The box round the radiator fan has a side opening by the charging alternator's pulley, through which the belt is reached. Please design its removable cover.

Datum: the box's outer face, at the opening's lower corner on the radiator side; x toward the engine, z up.
- Opening: 63 long and 238 high, open at its engine end. The charging alternator is coaxial with the pulley: its nose, up to 48 in diameter, begins at x = 60, and its body, 112 in diameter, at x = 74.
- M8 threads in the box at x = 28, z = -16 and 254.
- Pulley: 76 in diameter, 18 wide, centred at x = 48, z = 115, 71 behind the face. It turns at about 3,400 rpm.
- Outside, the shut door's lining is 147 from the face.

Fingers must be kept from belt and pulley. Slots may be at most 12 wide, and the fan should still draw some air here. Warm engine-room air, vibration. It comes off with one spanner from the side door. 300 a year.

For a cover that comes off with two bolts I fold a hat from 2 mm DC01, laser cut and powder coated. The two steps stiffen the slotted face, and the 30 mm flanges above and below lie flat on the box and take the 9 mm holes.

The hat is 89 long. It laps the opening's closed edge by 22 and runs 4 past the open end, still 7 short of the alternator's body. Its face stands 16 out, well inside the 147 to the door.

Eighteen slots of 8 x 28 let air through. At 8 wide they stay under the limit. The pulley's rim is 33 behind the box's face and the hat's inside is 14 in front of it, so 47 mm lie between slot and pulley.

The face is folded inward at both ends of the hat, as open ends would let fingers in. At the radiator end the gap at the box would be 14, 2 over the limit, with the pulley about 70 away; a lip 14 deep leaves 2. At the engine end the gap would be at least 29, beside the charging alternator, with the pulley about 50 away; a wall there reaches 65 behind the box's face and passes the box's end by 2. Its notch for the alternator's nose is 60 wide about z = 115 and open inward from 30 behind the face, so that the cover comes straight out. The nose begins 47 behind the face, which leaves it 17 to swing out as the belt is tightened, and 6 above and below. The alternator's body covers the notch, 7 from the wall.

The wall alone does not keep fingers out: the pulley reaches to 109 behind the face, 44 past the wall's edge, and a hand that comes over or under the alternator still gets round that edge to pulley and belt. So I ask the box's designer for a guard on the engine side of the belt, in line with the wall at x = 65 to 67. It runs from 70 behind the face to the box's middle, 286 behind it, and from z = -230, below the crankshaft's pulley, to z = 250, above the opening. It is 2 mm sheet with round holes of 6 at most, since the pulleys run only 8 from it and the fan draws air there; what it costs the fan in air has to be checked. It needs an upper and a lower half that meet behind the alternator's nose. Round the nose its gaps may be 12, as the alternator's body covers them; round the shafts and the alternator's bolts they may be 6 at most, like the holes, with a soft rubber edge that gives when the engine rocks.

Belt and pulleys run on past the box's middle, to 356 behind the face, so the box's other half needs the same guard from the middle to 375. The crankshaft's pulley also hangs 26 below the box, whose floor is open there, so a trough has to close it in from below. Until the box has all this, the need to keep fingers out is not met. Reach from the ends and round these guards then still has to be checked with a test finger on the first set.

CAD program (build123d, mm):

```python
"""Belt guard. The brief's datum lies at x = 140, y = 0, z = -90 here; y runs into the box."""

import math
from build123d import *

SHEET = 2
PLATE = 4
BEND = 2 * SHEET  # outside radius of a fold
CLEAR = {3: 3.4, 4: 4.5, 5: 5.5, 6: 6.6, 8: 9, 10: 11, 12: 13.5}  # ISO 273, medium
GUARD_X1 = 203
BELT_GUARD_ZS, BELT_GUARD_BOLTS = (-90, 148), ((168, -106), (168, 164))
BELT_GUARD_WALL, BELT_GUARD_NOTCH = 65, (30, -5, 55)  # behind the box's face; the notch's start and its two heights
SLOT, SLOT_PITCH = (8, 28), (14, 33)
WAY = {"X": (1, 0, 0), "Y": (0, 1, 0), "Z": (0, 0, 1)}


def grid(count, pitch, at=(0, 0)):
    return [(at[0] + (i - (count[0] - 1) / 2) * pitch[0], at[1] + (j - (count[1] - 1) / 2) * pitch[1])
            for i in range(count[0]) for j in range(count[1])]


def outline(*corners):
    """A sketch through corners (u, v) or (u, v, radius)."""
    points, runs = [Vector(*c[:2]) for c in corners], []
    for k, (corner, point) in enumerate(zip(corners, points)):
        radius = corner[2] if len(corner) > 2 else 0
        if radius:
            back, on = (points[k - 1] - point).normalized(), (points[(k + 1) % len(points)] - point).normalized()
            half = math.acos(back.dot(on)) / 2
            reach, crown = radius / math.tan(half), radius / math.sin(half) - radius
            runs.append((point + back * reach, point + (back + on).normalized() * crown, point + on * reach))
        else:
            runs.append((point,))
    edges = []
    for run, following in zip(runs, runs[1:] + runs[:1]):
        if len(run) == 3:
            edges.append(Edge.make_three_point_arc(*run))
        if (following[0] - run[-1]).length > 1e-6:
            edges.append(Edge.make_line(run[-1], following[0]))
    return Face(Wire(edges))


def rect(u0, u1, v0, v1, radius=0):
    return outline((u0, v0, radius), (u1, v0, radius), (u1, v1, radius), (u0, v1, radius))


def oblong(size, at=(0, 0), radius=0, grow=0):
    u, v = size[0] / 2 + grow, size[1] / 2 + grow
    return rect(at[0] - u, at[0] + u, at[1] - v, at[1] + v, radius)


def disc(diameter, at=(0, 0)):
    return Face(Wire.make_circle(diameter / 2, Plane((*at, 0))))


def discs(diameter, points):
    return [disc(diameter, at) for at in points]


def slots(count, at):
    return [oblong(SLOT, p) for p in grid(count, SLOT_PITCH, at)]


def folded(thickness, *line):
    """The section of a folded sheet: one face follows the line, and the metal lies to its left."""
    inside = thickness if thickness <= PLATE else 1.5 * thickness
    points = [Vector(*p) for p in line]
    lefts = [Vector(0, 0, 1).cross(b - a).normalized() for a, b in zip(points, points[1:])]
    face, back = [], []
    for point, before, after in zip(points, lefts[:1] + lefts, lefts + lefts[-1:]):
        turn = before.cross(after).Z
        radii = (0, 0) if abs(turn) < 1e-9 else (inside + thickness, inside) if turn > 0 else (inside, inside + thickness)
        other = point + (before + after) * (thickness / (1 + before.dot(after)))
        face.append((point.X, point.Y, radii[0]))
        back.append((other.X, other.Y, radii[1]))
    return outline(*face, *back[::-1])


def pad(axis, start, end, *sketches, mode=Mode.ADD):
    """Extrudes along an axis; sketches are in (y, z), (x, z) or (x, y)."""
    low = min(start, end)
    plane = {"X": Plane.YZ.offset(low), "Y": Plane.XZ.offset(-low), "Z": Plane.XY.offset(low)}[axis]
    extrude([plane * s for s in sketches], amount=abs(end - start), dir=WAY[axis], mode=mode)


def cut(axis, start, end, *sketches):
    pad(axis, start, end, *sketches, mode=Mode.SUBTRACT)


low, high = BELT_GUARD_ZS
start, end = 118, GUARD_X1 + 4
notch, notch_low, notch_high = BELT_GUARD_NOTCH
with BuildPart() as guard:
    pad("X", start, end, folded(SHEET, (0, low - 30), (0, low), (-14, low), (-14, high), (0, high), (0, high + 30)))
    for x in (start, end - BEND):  # room for the folds at the two ends
        cut("X", x, x + BEND, rect(-16, -11, low - SHEET, high + SHEET))
    pad("Z", low + SHEET, high - SHEET,
        folded(SHEET, (start, -2), (start, -16), (end, -16), (end, BELT_GUARD_WALL)))  # lip, face and wall
    cut("X", end - SHEET, end, rect(notch, 2 * BELT_GUARD_WALL, notch_low, notch_high, 8))  # for the alternator's nose
    cut("Y", -16, 0, *discs(CLEAR[8], BELT_GUARD_BOLTS), *slots((3, 6), (168, 20)))

result = guard.part
```
